Our gripper's own screw holes do not match the machines that it goes on. Design the foot between them. The datum is the centre of the gripper's base, with x along the jaw travel.

**Gripper, above:** base 53.8 × 26 mm, with M4 threads at x = ±12.5 mm. Each thread lies in a 7 mm seat 1.5 deep, for a centring sleeve 6.98 mm across and 2.9 mm long.

**Machine, below:** a flat face with M4 threads at y = ±17 mm and 4 m6 pins at x = ±22 mm. The pins stand up to 5.5 mm proud.

The foot is fitted to the gripper on the bench; the fitter then screws both down from above. Keep within 60 × 46 mm and 15 mm high, with no screw head above the top face. The worst load is 100 N, along or across the travel, 143 mm above the gripper's base. Yearly need: 1,500.

The two screw pairs work in opposite directions, and both need sunk heads, which sets the thickness. Under the gripper's screws the 10 mm plate has a 4.4 mm counterbore from below and a 1.5 mm sleeve seat from above, with 4.1 mm of metal between.

Sideways load tips the gripper about its edge and puts 100 × 143 / (2 × 12.8) = 560 N into each of its screws. Aluminium 6061 carries that easily and keeps the foot light.

The plate is 54 × 41 mm. The machine's screws sit in 8 mm counterbores that just break through the long edges. Closing them would only make the foot wider. The heads clear the gripper's sides by 0.5 mm, so a key reaches them from above.

Two reamed 4 mm holes, 6 mm deep, take the pins. The plate is milled from flat bar in two set-ups, one for each face.

CAD program (CadQuery, mm):

```python
"""Adapter plate. z runs up from its underside, so the gripper's base lies at z = 10."""

import cadquery as cq

LEAD_IN, REAM_STOCK, REAM_RUN = 0.3, 0.2, 0.6
MOUNT_XS = (-12.5, 12.5)
SEAT_D, SEAT_DEPTH = 7, 1.5
PLATE_L, PLATE_W, PLATE_T, PLATE_R, PLATE_EDGE = 54, 41, 10, 4.5, 0.4
PLATE_HOLE_YS, M4_CLEAR, M4_BORE_D, M4_BORE_DEPTH = (-17, 17), 4.5, 8, 4.4
PLATE_DOWEL_XS, PLATE_DOWEL_D, PLATE_DOWEL_DEPTH = (-22, 22), 4, 6  # H7, for the machine's ISO 2338 4 m6 pins


def underside(z):
    return cq.Plane((0, 0, z), (1, 0, 0), (0, 0, -1))


def hole(points, d, depth, lead=0.0):
    """Cutters for a hole down from each point, with a lead-in chamfer."""
    tool = cq.Workplane("XY").circle(d / 2).extrude(-depth)
    if lead:
        cone = cq.Solid.makeCone(d / 2 + lead, d / 2, lead, cq.Vector(0, 0, 0), cq.Vector(0, 0, -1))
        tool = tool.union(cq.Workplane(obj=cone))
    return points.eachpoint(lambda loc: tool.val().moved(loc), True)


top = cq.Workplane("XY", origin=(0, 0, PLATE_T))
bore_floor = cq.Workplane("XY", origin=(0, 0, PLATE_T - M4_BORE_DEPTH))
bottom = cq.Workplane(underside(0))

plate_holes = [(0, y) for y in PLATE_HOLE_YS]
mounts = [(x, 0) for x in MOUNT_XS]
dowels = [(x, 0) for x in PLATE_DOWEL_XS]

plate = (
    cq.Workplane("XY")
    .box(PLATE_L, PLATE_W, PLATE_T, centered=(True, True, False))
    .edges("|Z")
    .fillet(PLATE_R)
    .faces("|Z")
    .edges()
    .chamfer(PLATE_EDGE)
    .cut(hole(top.pushPoints(plate_holes), M4_BORE_D, M4_BORE_DEPTH, PLATE_EDGE))
    .cut(hole(bore_floor.pushPoints(plate_holes), M4_CLEAR, PLATE_T, LEAD_IN))
    .cut(hole(top.pushPoints(mounts), SEAT_D, SEAT_DEPTH, LEAD_IN))
    .cut(hole(bottom.pushPoints(mounts), M4_BORE_D, M4_BORE_DEPTH, PLATE_EDGE))
    .cut(hole(bottom.pushPoints(mounts), M4_CLEAR, PLATE_T))
    .cut(hole(bottom.pushPoints(dowels), PLATE_DOWEL_D, PLATE_DOWEL_DEPTH, LEAD_IN))
    .cut(hole(bottom.pushPoints(dowels), round(PLATE_DOWEL_D - REAM_STOCK, 1), PLATE_DOWEL_DEPTH + REAM_RUN))
)

result = plate
```
